This is the lower deck of a six-armed spraying drone. It ties the arm roots together and carries the fuel tank and landing frame. Positions are from its centre, with x forward.

- Arms at 30°, 90° and so on. Each has two clamps, at 150 and 310 mm radius, with M6 threads 48 mm either side of the arm line. A vertical M6 locating bolt ends at 150 mm.
- Each arm loads its outer clamp with 2.4 kN up and its inner one with 2.0 kN down, shared with a second deck 92 mm above.
- Six M5 posts at 358 mm radius, at 0°, 60° and so on.
- Landing-frame clamps at (±125, ±290), each with M6 screws 20 mm either side in y. The welded frame scatters 2.5 mm each way in y.
- Tank hangers: M5 at (±175, ±246). Distributors: M4 at (0, ±15).
- A 60 mm filler neck rises at (215, 0). Hoses pass at (±316, 0) in grommets for 40 mm holes.
- Outdoors, with fuel and pesticide. 50 a year.

Everything bolts flat against the deck, above or below, so this is a 3 mm sheet of 6061-T6, laser-cut and anodised. A hexagon 660 mm across flats puts a flat edge across each arm and a corner over each post, and reaches 20 mm past the outer clamp screws.

The clamps load the plate at 150 and 310 mm, so the metal between them can go. Each arm gets a 116 x 76 mm window there. Round windows of 76 and 64 mm lie between the arms; one of the larger leaves 8 mm round the filler neck. Together with the hose ports they take out about a quarter of the sheet, some 0.8 kg. The narrowest web between the inner windows is 21 mm.

The frame's screws get slots with 2.5 mm of travel each way along y, to match the weld scatter. The locating bolts end in clinch nuts in 8.7 mm holes, so nobody has to hold a nut under the deck.

The model, in build123d:

```python
"""Bottom plate."""

import math
from build123d import *

ARM_ANGLES = [30, 90, 150, 210, 270, 330]
CLEAR = {3: 3.4, 4: 4.5, 5: 5.5, 6: 6.6}
ROOT_CLAMPS = (150, 310)
CLAMP_BOLT = 48
DECK_T, DECK_FLAT, DECK_CORNER = 3, 330, 20
WEDGE_ANGLES = [a - 30 for a in ARM_ANGLES]
POST_RADIUS = 358
WINDOW_AT, WINDOW, WINDOW_CORNER = 230, (116, 76), 20
WEDGE_WINDOW_AT, WEDGE_WINDOW = 215, 76  # the fuel neck stands free in one of these windows
HUB_WINDOW_AT, HUB_WINDOW = 85, 64
PORT_D = 40
RISER_AT = 316
CLINCH_HOLE = 8.7
TOP_RAIL_Y = 290
RAIL_CLAMP_BOLT = 20
FRAME_CLAMP_X = 125
WELD_PLAY = 2.5
HANGER_X = 175
HANGER_BOLT_Y = 246
SPLITTER_BOLT = 15


def sin(a):
    return math.sin(math.radians(a))


def cos(a):
    return math.cos(math.radians(a))


def spun(x, y, angle):
    """The point (x, y) turned about the origin."""
    return x * cos(angle) - y * sin(angle), x * sin(angle) + y * cos(angle)


def corners(x, y):
    return [(sx * x, sy * y) for sx in (-1, 1) for sy in (-1, 1)]


def both(v):
    return -v, v


CLAMP_SCREWS = [spun(u, v, a) for a in ARM_ANGLES for u in ROOT_CLAMPS for v in both(CLAMP_BOLT)]
ROOT_PINS = [spun(ROOT_CLAMPS[0], 0, a) for a in ARM_ANGLES]
POST_SPOTS = [spun(POST_RADIUS, 0, a) for a in WEDGE_ANGLES]
FRAME_CLAMP_SPOTS = corners(FRAME_CLAMP_X, TOP_RAIL_Y)
FRAME_BOLTS = [(x, y + dy) for x, y in FRAME_CLAMP_SPOTS for dy in both(RAIL_CLAMP_BOLT)]
HANGER_BOLTS = corners(HANGER_X, HANGER_BOLT_Y)
SPLITTER_BOLTS = [(0, y) for y in both(SPLITTER_BOLT)]
RISERS = [(x, 0) for x in both(RISER_AT)]
holes = [
        (CLEAR[6], CLAMP_SCREWS),
        (CLINCH_HOLE, ROOT_PINS),
        (CLEAR[5], POST_SPOTS + HANGER_BOLTS),
        (CLEAR[4], SPLITTER_BOLTS),
        (WEDGE_WINDOW, [spun(WEDGE_WINDOW_AT, 0, a) for a in WEDGE_ANGLES]),
        (HUB_WINDOW, [spun(HUB_WINDOW_AT, 0, a) for a in WEDGE_ANGLES]),
        (PORT_D, RISERS),
    ]
slots = FRAME_BOLTS

with BuildPart() as plate:
    with BuildSketch() as outline:
        RegularPolygon(DECK_FLAT, len(ARM_ANGLES), major_radius=False)
        fillet(outline.vertices(), DECK_CORNER)
        with PolarLocations(WINDOW_AT, len(ARM_ANGLES), ARM_ANGLES[0]):
            RectangleRounded(*WINDOW, WINDOW_CORNER, mode=Mode.SUBTRACT)
        for d, places in holes:
            with Locations(*places):
                Circle(d / 2, mode=Mode.SUBTRACT)
        if slots:
            with Locations(*slots):
                SlotCenterToCenter(2 * WELD_PLAY, CLEAR[6], 90, mode=Mode.SUBTRACT)
    extrude(amount=DECK_T)

result = plate.part
```
